At the end of a desktop robot's forearm, this part picks up 10 mm cubes of up to 10 g, lying at any angle, and holds them about 46 mm ahead of the forearm's nose. The nose has a dovetail slot, open at the top and 8.6 mm deep: 6.7 mm wide at the face, widening to 10 mm over 4.95 mm of length. An M2 nut is held in the forearm 7.7 mm behind the face, 4.3 mm below the top.

Closing force comes from a servo horn above the forearm. Its pivot is 32.7 mm behind the nose, and its hole, at 12.2 mm radius and 11.9 mm above the forearm's top, swings 60 degrees from pointing straight ahead. It draws about 7 mm of 0.18 mm nylon line; nothing pushes the jaws open again. Use is indoors, with 100 needed a year.

Since the line can only pull, the jaws must spring open themselves. One PETG piece does this without pivots. It is printed on edge, so the jaws bend along their beads and not across layers.

Each jaw is 1.2 mm thick and 8.6 mm high. They stand 16 mm apart, because a cube measures 14.1 mm over its corners. Seven small ribs on each tip, 0.4 mm proud, grip the cube. At an assumed friction of 0.3, 10 g needs only 0.16 N of squeeze.

A lug inside each jaw, 26.5 mm from the nose, has a 1.8 mm hole for a cross-thread, so one pull closes both. The root is a dovetail that drops in from above, with a sunk M2 screw into the nut.

Thin jaws have a price: 2 N sideways at a tip gives about 47 MPa and bends one for good. It shouldn't be stored shut either.

The model, in CadQuery:

```python
"""Gripper: x runs back from the forearm's nose, so the jaws lie at negative x; z runs up from the gripper's underside, 8.6 mm below the forearm's top."""

import cadquery as cq

PLAY = 0.25  # a side, round the screw's head
LEAD_IN = 0.4
THROUGH = 60  # deeper than any piece is thick
M2_HEAD = 4
M2_CLEAR = 2.4
DOVETAIL_NECK, DOVETAIL_W, DOVETAIL_L = 6.4, 9.6, 4.8
JAW_H, JAW_T, JAW_TIP_ROUND, JAW_BEND = 8.6, 1.2, 1.2, 7
ROOT_GAP, ROOT_T, ROOT_W, ROOT_SEAT = 0.4, 2.2, 16, -0.8
JAW_LINE = [(-1.6, 7.6), (-9, 13.9), (-29, 12.2), (-38.5, 9), (-50.6, 9)]
JAW_GAP = 16
RIBS, RIB_PITCH, RIB_X = 7, 1.2, -45.8
LUG_X, LUG_Y, LUG_L, LUG_W, LUG_H, LUG_HOLE = -26.5, 10.4, 4.6, 4, 6.2, 1.8


def near(x, y):
    return cq.selectors.NearestToPointSelector((x, y, JAW_H / 2))


def dovetail():
    half = [(-2 * ROOT_GAP, DOVETAIL_NECK / 2), (0, DOVETAIL_NECK / 2), (DOVETAIL_L, DOVETAIL_W / 2)]
    points = half + [(x, -y) for x, y in reversed(half)]
    return cq.Workplane("XY").polyline(points).close().extrude(JAW_H)


pad = RIBS * RIB_PITCH
jaw_line = cq.Wire.makePolygon([cq.Vector(x, y, 0) for x, y in JAW_LINE]).fillet(JAW_BEND)
jaw = cq.Workplane("XY").add(jaw_line).toPending().offset2D(JAW_T / 2).extrude(JAW_H)

face_y = JAW_LINE[-1][1] - JAW_T / 2
ribs = [(RIB_X - pad / 2 + k * RIB_PITCH / 2, JAW_GAP / 2 if k % 2 else face_y + 0.1) for k in range(2 * RIBS + 1)]
# the ribs' backing ends inside the jaw
ribs += [(ribs[-1][0], JAW_LINE[-1][1]), (ribs[0][0], JAW_LINE[-1][1])]
grip = cq.Workplane("XY").polyline(ribs).close().extrude(JAW_H)

root = (
    cq.Workplane("XY")
    .moveTo(-ROOT_GAP - ROOT_T / 2, ROOT_W / 4)
    .rect(ROOT_T, ROOT_W / 2)
    .extrude(JAW_H)
)

lug = (
    cq.Workplane("XY")
    .moveTo(LUG_X, LUG_Y)
    .rect(LUG_L, LUG_W)
    .extrude(LUG_H)
    .edges("|Z and <Y")
    .fillet(1.2)
    .moveTo(LUG_X, LUG_Y)
    .circle(LUG_HOLE / 2)
    .cutThruAll()
)

# rounds the corners of the tips
tips = (
    cq.Workplane("XY", origin=(JAW_LINE[-1][0] - JAW_T / 2, 0, 0))
    .box(2 * THROUGH, 2 * THROUGH, JAW_H, centered=(False, True, False))
    .edges("|Y")
    .fillet(JAW_TIP_ROUND)
)

gripper = (
    jaw.union(grip)
    .union(root)
    .edges(near(-ROOT_GAP - ROOT_T, JAW_LINE[0][1]))
    .fillet(2)
    .edges(near(-ROOT_GAP, ROOT_W / 2))
    .fillet(LEAD_IN)
    .union(lug)
    .mirror("XZ", union=True)
    .union(dovetail())
    .edges("<Z")
    .filter(lambda e: e.Center().x > DOVETAIL_L / 4)
    .chamfer(LEAD_IN)
    .intersect(tips)
)

screw = cq.Plane(origin=(-ROOT_GAP - ROOT_T, 0, JAW_H / 2), xDir=(0, 1, 0), normal=(-1, 0, 0))
result = gripper.copyWorkplane(cq.Workplane(screw)).pushPoints([(0, 0)]).cboreHole(
    M2_CLEAR, M2_HEAD + 2 * PLAY, ROOT_GAP + ROOT_T + ROOT_SEAT
)
```
